At the back of a suction gripper, a crossbar hangs under two side tubes, whose M6 screws come down 280 mm to each side of the middle. Two more M6 screws, at 180 mm to each side, hold a stiffening tube on top of it. All of them reach 9 mm into the bar. The bar carries a 600 mm wide, 0.5 kg shield on its front face by three M5 screws, at the middle and 240 mm to each side, 15 mm below the top; these reach in 9 mm too. It moves with a lift. Annual need: five.

Seven screws have to find thread here, from two directions, so a solid bar is simpler than a tube with inserts. I use 20 x 30 mm aluminium 6061-T6, upright, sawn to the shield's 600 mm.

The four M6 threads in the top are 13 mm deep and the three M5 threads in the front 11 mm, each with room below its screw. The M5 drill goes 13.4 mm into the 20 mm width, so it doesn't break through the back. Along the bar the two kinds are at least 40 mm apart and can't meet.

At about 1 kg it is light enough for the lift. The holes are drilled in a jig before anodising.

CAD program (FreeCAD, mm):

```python
"""Rear bar."""

import FreeCAD as App
import Part
from FreeCAD import Vector

BAR_W = 20
BAR_H = 30
BAR_HALF = 300
SIDE_X = 280
REAR_BAR_X = (-180, 180)
SKIRT_X = (-240, 0, 240)
THREAD = {4: (0.7, 4.5, 8, 7, 3, 7, 3.2), 5: (0.8, 5.5, 9.5, 8.5, 4, 8, 4.7), 6: (1, 6.6, 11, 10, 5, 10, 5.2),
          8: (1.25, 9, 14, 13, 6, 13, 6.8), 10: (1.5, 11, 18, 16, 8, 16, 8.4)}
Y, Z = Vector(0, 1, 0), Vector(0, 0, 1)


def holes(shape, spots, way, d, depth):
    for spot in spots:
        shape = shape.cut(Part.makeCylinder(d / 2, depth, Vector(*spot), way))
    return shape


def tapped(shape, spots, way, d, depth):
    """Blind threads, drilled three pitches deeper."""
    shape = holes(shape, spots, way, d, depth)
    return holes(shape, spots, way, round(d - THREAD[d][0], 1), depth + 3 * THREAD[d][0])


def cross_bar(half, m6=()):
    bar = Part.makeBox(2 * half, BAR_W, BAR_H, Vector(-half, -BAR_W / 2, -BAR_H))
    return tapped(bar, [(x, 0, 0) for x in (-SIDE_X, SIDE_X, *m6)], -Z, 6, 13)


part = cross_bar(BAR_HALF, REAR_BAR_X)
part = tapped(part, [(x, -BAR_W / 2, -BAR_H / 2) for x in SKIRT_X], Y, 5, 11)

result = part
Part.show(result)
```
